One end plate of a sideways-sliding carriage on a glass lifter. It holds the ends of two slide rods and carries the actuator that moves the carriage. Positions in mm from the upper rod's axis, forward and up:

- 30 mm rods at (0, 0) and (0, −160), each held by a 38 mm cap on the outer face, with up to 9 kN across each;
- actuator centred at (−60, −215), bolted to the outer face with four M6 screws on a 56 mm square; its 50 mm barrel passes inward through the plate;
- the carriage's front plate, 12 mm thick, meets the inner face from 31 to 43 ahead, between heights −225 and 15, and can be welded;
- the actuator pushes and pulls with 9 kN along the rods, and with up to 10 kN at its peak, as in a jam.

It works in the rain, and 150 are needed each year.

The rods and the front plate need only a narrow upright strip; the actuator needs a foot reaching back. So the plate is L-shaped: a strip 73 mm wide behind the front plate's face, and a foot 92 mm high that runs back to 106 mm behind the rods. It is laser-cut from 12 mm S355.

The hard load is the actuator's peak of 10 kN, acting 91 mm behind the front plate. That is 910 Nm. Spread over about 150 mm of the plate's height it makes roughly 250 MPa, below the 355 MPa yield, and only if the slide jams at full thrust. At the foot's root, where two of the screw holes leave about 81 mm of its height, it is about 150 MPa.

A 52 mm hole clears the barrel, and four 6.6 mm holes take the M6 screws. The two 30 mm rod holes are bored after welding, in line with the far end plate, so that the rods stay parallel.

CAD program (build123d, mm):

```python
"""Actuator end. X runs forward and Y up from the axis on which the lifter's head tilts, so the upper rod lies at (410, 45); z = 0 is the inner face."""

import math
from build123d import *

PLATE = 12
CLEAR = {3: 3.4, 4: 4.5, 5: 5.5, 6: 6.6, 8: 9, 10: 11, 12: 13.5, 16: 17.5, 20: 22}
SLIDE_RODS = ((410, 45), (410, -115))
ACTUATOR_AT, ACTUATOR_HOLES = (350, -170), ((-28, -28), (28, -28), (-28, 28), (28, 28))
CARRIAGE_U = 441
CARRIAGE_ENDS = (-214, 82)


def shifted(centre, points):
    return [(centre[0] + x, centre[1] + y) for x, y in points]


def closed(runs):
    """A face from (start, middle, end) arcs, or bare corners, joined by straight lines."""
    edges = []
    for (start, middle, end), following in zip(runs, runs[1:] + runs[:1]):
        if middle is not None:
            edges.append(Edge.make_three_point_arc(start, middle, end))
        if (end - following[0]).length > 1e-6:
            edges.append(Edge.make_line(end, following[0]))
    face = Face(Wire(edges))
    return face if face.normal_at().Z > 0 else -face


def outline(*corners):
    """A polygon from corners (x, y), or (x, y, radius) where they are rounded."""
    points, runs = [Vector(*c[:2]) for c in corners], []
    for k, corner in enumerate(corners):
        here = points[k]
        if len(corner) < 3:
            runs.append((here, None, here))
            continue
        back, ahead = (points[k - 1] - here).normalized(), (points[(k + 1) % len(points)] - here).normalized()
        half = math.acos(back.dot(ahead)) / 2
        reach = corner[2] / math.tan(half)
        runs.append((here + back * reach, here + (back + ahead).normalized() * (corner[2] / math.sin(half) - corner[2]), here + ahead * reach))
    return closed(runs)


def holes(diameter, *places, depth=2000):
    """Through holes along the Z of each place; with a depth, only so far to each side of it."""
    with Locations(*places):
        Cylinder(diameter / 2, 2 * depth, mode=Mode.SUBTRACT)


def carriage_end(foot):
    front = CARRIAGE_U + PLATE
    with BuildPart() as end:
        extrude(outline((front, CARRIAGE_ENDS[0], 24), (front, CARRIAGE_ENDS[1], 32), (380, CARRIAGE_ENDS[1], 32), *foot), PLATE)
        holes(30, *SLIDE_RODS)
    return end.part


end = carriage_end([(380, -122, 8), (304, -122, 14), (304, CARRIAGE_ENDS[0], 14)])
with BuildPart() as plate:
    add(end)
    holes(52, ACTUATOR_AT)
    holes(CLEAR[6], *shifted(ACTUATOR_AT, ACTUATOR_HOLES))

result = plate.part
```
